This is the inner half of a pool-skimming robot's foam-filled port hull. Datum: x forward, y from centreline, z from ground.

- Hang from the chassis at z 117.5 by screws at x -125 and 66, y 193 and 225, and from z 91 by one at x -166, y 83.
- Hold the outer shell by screws along y into bosses at (x, y, z): (-125, 226, 88), (-125, 210, 35), (66, 229, 88), (66, 215, 35), (178, 225, 68), (178, 215, 35).
- Keep a 66 mm propeller off the ground: axis y 138, z 43; blades x -174 to -154.
- Seat a 31.5 mm motor can at x 100, z 69, with screws 22 mm either side. It goes in from inboard, together with the cup for its lead, which stands on it up to z 92 and is 11.4 mm wide.
- Add buoyancy beside the basket (to y 154). Lead bow water past gears (x 83 to 117, y 167) to its mouth (y 149).
- Ground load: 55 N.
- Sun, chlorinated water; 20,000 a year.

The part joins chassis, shell, guard and motor can, so I mould it in one piece of ASA, which stands the sun. Slides form what the main pull can't.

A 2.5 mm plate at y 184.5 to 187 is the base. Two brackets carry screw bosses 32 mm apart, so the hull can't roll about a single row. Wells run from the wall's inboard face out to the shell's bosses; the screws go in from inboard and leave the outside unbroken.

The guard is a loop about 3.3 mm thick and 17.5 mm wide. Its bottom strap leaves about 6.5 mm under the blades. Two hollow feet share the ground with it.

Beside the basket the plate bulges inboard to y 162, which adds about 122 x 105 x 22.5 mm, or 0.29 litre, to the hull. The bulge stops at x 54 to leave the gears free. Ahead of them a slanting vane leads water from the hull's face to y 151, toward the basket's mouth.

The model, in FreeCAD:

```python
"""Port hull wall. The port one has the seat of the intake motor's can"""

import math
import FreeCAD as App
import Part
from FreeCAD import Vector

WALL, DRAFT, RIB_DRAFT, LEAST_DRAFT = 2.5, 1, 0.6, 0.53
INSIDE_R, ROOT_R = WALL / 2, 0.6  # inside corners between walls, and the roots of ribs and bosses
PILOT, CLEAR, BOSS = 2.3, 3.3, 6.4  # for ST2.9 thread-forming screws
STERN, BOW, BEAM, CORNER = -200, 208, 245, 100
SEAM = 120
BAND_LOW = 91
UNDER = SEAM - WALL
TRAY_FORE = -84.5
HULL_TOP, HULL_LOW, HULL_NOSE, HULL_STEP, HULL_SWEEP = 105, 9, 205, 90.3, 9
HULL_SECTION = ((BEAM, HULL_TOP), (236, 56), (216, HULL_LOW))  # three points of the side's arc
PLATE_IN = 184.5
PLATE_OUT = 187
PLATE_TOP = 106.5
SHELL_EDGE = 191.5
SHELL_FORE = 201.4
PLATE_STERN = ((-189.5, PLATE_TOP), (-184, 70), (-178, 51), (-175.5, 34))
GUARD_AFT, GUARD_FORE, GUARD_IN_TOP, GUARD_IN_LOW, GUARD_R_IN, GUARD_R_OUT, GUARD_T = -175.5, -158, 90, 96, 25, 7, 3.2
GUARD_SCREW = (-166, 83)
FEET, FOOT_L, FOOT_Y, FOOT_LOW = (-95, 150), 20, 203, 0
FLANGE_FROM, PLATE_STEP = -150, -172
STATIONS, HULL_SCREW_Y, SHELF, BRACKET_W = (-125, 66), (193, 225), 105, 10  # two brackets, each with an inner and an outer screw
SHELL_HIGH, SHELL_LOW = 88, 35
SHELL_SCREWS = [(x, z) for x in STATIONS for z in (SHELL_HIGH, SHELL_LOW)] + [(178, 68), (178, SHELL_LOW)]
SPONSON_AFT, SPONSON_FORE, SPONSON_Y, SPONSON_LOW = -68, 54, 162, 12
VANE_AFT = 128.8
VANE_Y = 151
VANE_LOW = 50
WHEEL_X = 100
WHEEL_Z = 99
MODULE = 1.25
GEAR_TEETH = 25
PINION_TEETH = 23
PINION_Z = WHEEL_Z - MODULE * (GEAR_TEETH + PINION_TEETH) / 2
CAN_D = 31.5
CAN_EARS = 22
CUP_D = 8
CUP_TOP = 92

UPWARD = App.Rotation()  # profiles in (x, y)
FORWARD = App.Rotation(Vector(1, 1, 1), 120)  # profiles in (y, z), drawn toward the bow
OUTBOARD = App.Rotation(Vector(1, 1, 1), -120)  # profiles in (z, x), drawn toward port


def tan(angle):
    return math.tan(math.radians(angle))


def relief(depth):
    """The least draft over a depth: threads and seats taper by it, so that their cores come free."""
    return depth * tan(LEAST_DRAFT)


def facing(point, way):
    """A place whose z points that way."""
    return App.Placement(Vector(*point), App.Rotation(Vector(0, 0, 1), Vector(*way)))


def outline(corners, inset=0, height=0):
    """A wire through corners (u, v), or (u, v, radius) where they are round; inset: how far it lies inside them."""
    points = [Vector(c[0], c[1], height) for c in corners]
    radii = [c[2] if len(c) > 2 else 0 for c in corners]
    if sum(a.x * b.y - a.y * b.x for a, b in zip(points, points[1:] + points[:1])) < 0:
        points.reverse()
        radii.reverse()
    path = []
    for i, point in enumerate(points):
        come = (point - points[i - 1]).normalize()
        go = (points[(i + 1) % len(points)] - point).normalize()
        inward = (go - come).normalize()
        half = come.getAngle(go) / 2
        tip = point + inward * (inset / math.cos(half))
        if radii[i] > 0:
            r = radii[i] - inset
            run = r * math.tan(half)
            path.append((tip - come * run, tip + inward * (r / math.cos(half) - r), tip + go * run))
        else:
            path.append((tip,))
    edges = []
    for i, corner in enumerate(path):
        edges.append(Part.makeLine(path[i - 1][-1], corner[0]))
        if len(corner) > 1:
            edges.append(Part.Arc(*corner).toShape())
    return Part.Wire(edges)


def oblong(u0, u1, v0, v1, radius=0):
    return [(u0, v0, radius), (u1, v0, radius), (u1, v1, radius), (u0, v1, radius)]


def along(shape, wire):
    """The shape's edges that follow those of the wire."""
    centres = [edge.CenterOfMass for edge in wire.Edges]
    return [e for e in shape.Edges if any(e.CenterOfMass.distanceToPoint(c) < 0.01 for c in centres)]


def drawn(corners, start, end, draft=RIB_DRAFT, plane=UPWARD, root=0, tip=0):
    """A pad or pocket that has the outline's size at start, and narrows by the draft on its way to end.
    root: the radius with which it runs into the wall that it stands on; tip: the radius of the edges at its end."""
    height = end - start
    foot = outline(corners)
    head = outline(corners, abs(height) * tan(draft), height)
    feature = Part.makeLoft([foot, head], True, True)
    if tip:
        feature = feature.makeFillet(tip, along(feature, head))
    if root:
        box = foot.BoundBox
        slab = Part.makeBox(box.XLength + 4 * root, box.YLength + 4 * root, 1,
                            Vector(box.XMin - 2 * root, box.YMin - 2 * root, -1 if height > 0 else 0))
        feature = feature.fuse(slab)
        feature = feature.makeFillet(root, along(feature, foot)).cut(slab)
    return feature.transformed(App.Placement(plane.multVec(Vector(0, 0, start)), plane).toMatrix())


def turned(profile, places):
    """A round feature from its half section (radius, height), at each of the places."""
    feature = Part.Face(outline(profile)).revolve(Vector(0, 0, 0), Vector(0, 1, 0), 360)
    feature.rotate(Vector(0, 0, 0), Vector(1, 0, 0), 90)
    return [feature.transformed(place.toMatrix()) for place in places]


def post(d, start, end, places, root=0):
    """A round boss that is d across at end, and widens by the draft toward start; root: the radius there."""
    r, sunk = d / 2 + abs(end - start) * tan(DRAFT), start + math.copysign(0.2, start - end)
    foot = [(0, sunk), (r + root, sunk), (r + root, start), (r, start, root)] if root else [(0, start), (r, start)]
    return turned([*foot, (d / 2, end), (0, end)], places)


def pilots(places, depth):
    """Core pins for thread-forming screws, with a lead-in; each place's z points out of the boss."""
    return turned([(0, 0), (PILOT / 2 + 0.35, 0), (PILOT / 2 + relief(depth / 2), -0.5), (PILOT / 2 - relief(depth / 2), -depth), (0, -depth)], places)


HULL_BOSSES = [(x, y, UNDER) for x in STATIONS for y in HULL_SCREW_Y]


def hull_arc():
    """Centre (y, z) and radius of the side's arc."""
    arc = Part.Arc(*[Vector(y, z, 0) for y, z in HULL_SECTION]).toShape().Curve
    return arc.Center.x, arc.Center.y, arc.Radius


ARC_Y, ARC_Z, ARC_R = hull_arc()
QUARTER_Y = BEAM - CORNER


def quarter(z, wall=0):
    """Centre (x) and radius of the hull's round stern at height z, or of a face so far inside it."""
    sweep = HULL_SWEEP * ((HULL_TOP - z) / (HULL_TOP - HULL_LOW)) ** 3
    return STERN + CORNER + sweep, ARC_Y + math.sqrt((ARC_R - wall) ** 2 - (z - ARC_Z) ** 2) - QUARTER_Y


def hull_y(x, z):
    centre, r = quarter(z)
    return QUARTER_Y + math.sqrt(r * r - min(x - centre, 0) ** 2)


def hull_x(y, z, wall=0):
    centre, r = quarter(z, wall)
    return centre - math.sqrt(r * r - (y - QUARTER_Y) ** 2)


def hull_body(wall=0):
    """The hull's skin, or the body that lies so far inside it."""
    sections, inboard = [], QUARTER_Y - 1
    for z in range(HULL_LOW - 3, HULL_TOP + 4, 17):
        centre, r = quarter(z, wall)
        sections.append(outline([(centre - r, inboard), (centre - r, QUARTER_Y + r, r), (BOW, QUARTER_Y + r), (BOW, inboard)], height=z))
    return Part.makeLoft(sections, True, False, False, 8)


SHELL_SEATS = [(x, round(hull_y(x, z)) - 14, z) for x, z in SHELL_SCREWS]


def rib(x0, x1, z0, z1, end, radius=0, start=PLATE_OUT, draft=RIB_DRAFT, **radii):
    """A pad that stands outboard on the hull wall."""
    return drawn(oblong(z0, z1, x0, x1, radius), start, end, draft, OUTBOARD, **radii)


def guard_room():
    """The opening of the guard, drawn from astern."""
    return drawn(guard_loop(GUARD_T - 0.05, SEAM), GUARD_FORE - 34, GUARD_FORE, plane=FORWARD)


def guard_loop(wall, top):
    """The guard's outline (y, z), so far inside its outer face."""
    lean = (GUARD_IN_LOW - GUARD_IN_TOP) / BAND_LOW
    return [(PLATE_OUT - wall, top), (PLATE_OUT - wall, wall, GUARD_R_OUT - wall), (GUARD_IN_LOW + wall, wall, GUARD_R_IN - wall), (GUARD_IN_LOW + wall - lean * top, top)]


def vane_front(wall=0):
    """The space inboard of the vane's slanted face, or of a face so far inside the vane."""
    nose = HULL_NOSE - 0.5
    across = wall / math.cos(math.atan2(PLATE_IN - VANE_Y, nose - VANE_AFT - 3))
    return drawn([(VANE_AFT + 3, VANE_Y + across), (nose, PLATE_IN + across), (BOW, PLATE_IN + across), (BOW, VANE_Y)], 0, SEAM, 0)


def bulges(wall=0):
    """The sponson beside the basket, and the vane that leads the water past the gears into the mouth; with wall, the room so far inside them"""
    start, root, nose = PLATE_OUT + 0.1 if wall else PLATE_IN, 0 if wall else INSIDE_R, HULL_NOSE - 0.5
    sponson = rib(SPONSON_AFT + wall, SPONSON_FORE - wall, SPONSON_LOW + wall, UNDER - wall, SPONSON_Y + wall, 8 - wall, start, root=root, tip=5 - wall)
    vane = rib(VANE_AFT + wall, nose - 3 * wall, VANE_LOW + wall, UNDER - wall, VANE_Y + 1.4 * wall, 0, start, root=root)
    vane = vane.cut(vane_front(wall))
    if wall:
        vane = vane.makeFillet(INSIDE_R, [e for e in vane.Edges if e.CenterOfMass.y < PLATE_OUT])
        return [sponson, vane]
    above = Part.makeBox(BOW - STERN, BEAM, SEAM - UNDER, Vector(STERN, 0, UNDER))
    return [sponson.cut(above), vane.cut(above)]


def hull_wall():
    """The inner half of the port hull, with its guard, feet, brackets and bow end."""
    bosses = [facing(p, (0, 0, 1)) for p in HULL_BOSSES]
    seats = [facing(p, (0, 1, 0)) for p in SHELL_SEATS]

    # it closes the shell below
    flange = rib(FLANGE_FROM, HULL_NOSE - 1, HULL_LOW, HULL_LOW + 2.8, BEAM).common(hull_body(WALL + 0.3))
    bow_end = rib(SHELL_FORE + 0.2, HULL_NOSE, HULL_LOW, HULL_STEP, BEAM).common(hull_body())

    guard = drawn(guard_loop(0, BAND_LOW), GUARD_FORE, GUARD_AFT, plane=FORWARD)
    guard = guard.fuse(drawn(oblong(GUARD_SCREW[1] - 6, GUARD_IN_TOP + 2, BAND_LOW - 2.8, BAND_LOW), GUARD_FORE, GUARD_AFT, plane=FORWARD))  # foot of the inner leg
    guard = guard.removeSplitter().cut(guard_room())
    guard = guard.cut(drawn(oblong(GUARD_AFT - 5, GUARD_SCREW[0] + CLEAR / 2, GUARD_SCREW[1] - CLEAR / 2, GUARD_SCREW[1] + CLEAR / 2, CLEAR / 2 - 0.05), BAND_LOW - 4, BAND_LOW + 1, 0))
    guard = guard.common(rib(STERN, GUARD_FORE, -9, SEAM, GUARD_SCREW[1] - 7))

    tongue = []  # behind the shell's edge
    for y, thick in ((PLATE_OUT, 2.2), (SHELL_EDGE + 3, 1.8)):
        line = [Vector(hull_x(SHELL_EDGE + 3, z, WALL + 1.2) + 1.1 - thick / 2, y, z) for z in (HULL_LOW + 2, 45, HULL_TOP - 4)]
        fore = [p + Vector(thick, 0, 0) for p in line]
        tongue.append(Part.Wire([Part.Arc(*line).toShape(), Part.makeLine(line[2], fore[2]),
                                 Part.Arc(*fore[::-1]).toShape(), Part.makeLine(fore[0], line[0])]))

    wells = []  # screw wells out to the shell's bosses, from the wall or from the vane's face
    for seat, (x, y, z) in zip(seats, SHELL_SEATS):
        in_vane = x > VANE_AFT and z > VANE_LOW
        well = post(11, (SPONSON_Y if in_vane else PLATE_OUT) - y, 0, [seat], root=0 if in_vane else ROOT_R)[0]
        wells.append(well.cut(vane_front()) if in_vane else well)

    stern = Part.BSplineCurve()
    stern.interpolate(Points=[Vector(x, PLATE_IN, z) for x, z in PLATE_STERN], InitialTangent=Vector(0.03, 0, -1), FinalTangent=Vector(0, 0, -1))
    rim = [PLATE_STERN[-1], (GUARD_AFT, GUARD_R_OUT), (GUARD_FORE, GUARD_R_OUT), (GUARD_FORE, HULL_LOW), (HULL_NOSE, HULL_LOW), (HULL_NOSE, PLATE_TOP),
           (HULL_NOSE - 0.5, UNDER), (TRAY_FORE + 4, UNDER), (TRAY_FORE + 2, UNDER - INSIDE_R), (PLATE_STEP, UNDER - INSIDE_R),  # clear of the radius where the chassis' underside meets the side of its stern tray, just inboard of the plate
           (PLATE_STEP, PLATE_TOP), PLATE_STERN[0]]
    rim = Part.makePolygon([Vector(x, PLATE_IN, z) for x, z in rim])
    plate = Part.Face(Part.Wire([stern.toShape(), *rim.Edges])).extrude(Vector(0, PLATE_OUT - PLATE_IN, 0))

    wall = plate.fuse(bulges()).removeSplitter()
    wall = wall.cut(bulges(WALL))
    wall = wall.fuse([flange, bow_end]).removeSplitter()
    corner = Vector(SHELL_FORE + 0.2, PLATE_OUT, HULL_LOW + 2.8)  # where wall, flange and bow end meet
    wall = wall.makeFillet(INSIDE_R, [e for e in wall.Edges if any(v.Point.distanceToPoint(corner) < 0.01 for v in e.Vertexes)])

    lip = plate.fuse(Part.makeLoft(tongue, True, True))
    lip = lip.makeFillet(ROOT_R, along(lip, tongue[0])).cut(plate)
    wall = wall.fuse(lip).removeSplitter()
    wall = wall.fuse([guard, *wells]).removeSplitter()

    feet = [rib(x - FOOT_L / 2, x + FOOT_L / 2, FOOT_LOW, HULL_LOW + 2.5, FOOT_Y, 4.5, PLATE_IN) for x in FEET]
    wall = wall.fuse(feet).removeSplitter()
    under_flange = []  # where the feet meet the undersides of plate and flange
    for edge in wall.Edges:
        c = edge.CenterOfMass
        if (min(abs(c.x - x) for x in FEET) < FOOT_L / 2 and PLATE_IN + 0.5 < c.y < FOOT_Y + 0.1
                and HULL_LOW - 0.01 < c.z < HULL_LOW + 0.3):
            under_flange.append(edge)
    wall = wall.makeFillet(1, under_flange)

    # brackets: a shelf with two bosses, on a web that stands on the upper screw well
    brackets = post(BOSS, SHELF - 1 - UNDER, 0, bosses)
    for x in STATIONS:
        brackets.append(rib(x - BRACKET_W / 2, x + BRACKET_W / 2, SHELF - 3.2, SHELF, HULL_SCREW_Y[1] + 5))
        brackets.append(rib(x - 1.4, x + 1.4, SHELL_HIGH + 4.8, SHELF - 1, HULL_SCREW_Y[1] - 2))
        brackets.append(drawn(oblong(x - 1.2, x + 1.2, PLATE_OUT - 1, HULL_SCREW_Y[1]), SHELF - 1, UNDER - INSIDE_R))
    wall = wall.fuse(brackets).removeSplitter()

    pockets = [rib(x + 2 - FOOT_L / 2, x + FOOT_L / 2 - 2, FOOT_LOW + 2, HULL_LOW + 0.3, FOOT_Y - 2, 2.5, PLATE_IN, tip=1) for x in FEET]
    for seat, (x, y, z) in zip(seats, SHELL_SEATS):
        pockets += turned([(0, SPONSON_Y - y), (3.5 + (y - SPONSON_Y) * tan(DRAFT), SPONSON_Y - y), (3.5, -2.2), (CLEAR / 2, -2.2), (CLEAR / 2, 0), (0, 0)], [seat])
    pockets += pilots(bosses, 11.2)
    bevel = [(HULL_NOSE - 2.5, UNDER + 0.5), (HULL_NOSE, UNDER + 0.5), (HULL_NOSE, UNDER - 2), (HULL_NOSE - 2.5, UNDER + 0.5)]
    bevel = Part.makePolygon([Vector(x, 0, z) for x, z in bevel])
    pockets.append(Part.Face(bevel).extrude(Vector(0, BEAM, 0)))  # clear of the radius behind the chassis' band
    return wall.cut(pockets)


CAN_SCREWS = [facing((WHEEL_X + k * CAN_EARS, PLATE_IN, PINION_Z), (0, -1, 0)) for k in (1, -1)]

wall = hull_wall()
wall = wall.fuse(post(BOSS, -WALL, -10.5, CAN_SCREWS)).removeSplitter()
can = Part.makeCylinder((CAN_D + 0.25) / 2, PLATE_OUT - PLATE_IN, Vector(WHEEL_X, PLATE_IN, PINION_Z), Vector(0, 1, 0))
cup = rib(WHEEL_X - CUP_D / 2 - 2.5, WHEEL_X + CUP_D / 2 + 2.5, PINION_Z, CUP_TOP + 5, PLATE_OUT, 2, PLATE_IN, 0)  # cup and lead pass with the can
wall = wall.cut([can, cup, *pilots(CAN_SCREWS, 8.5)])

result = wall
Part.show(result)
```
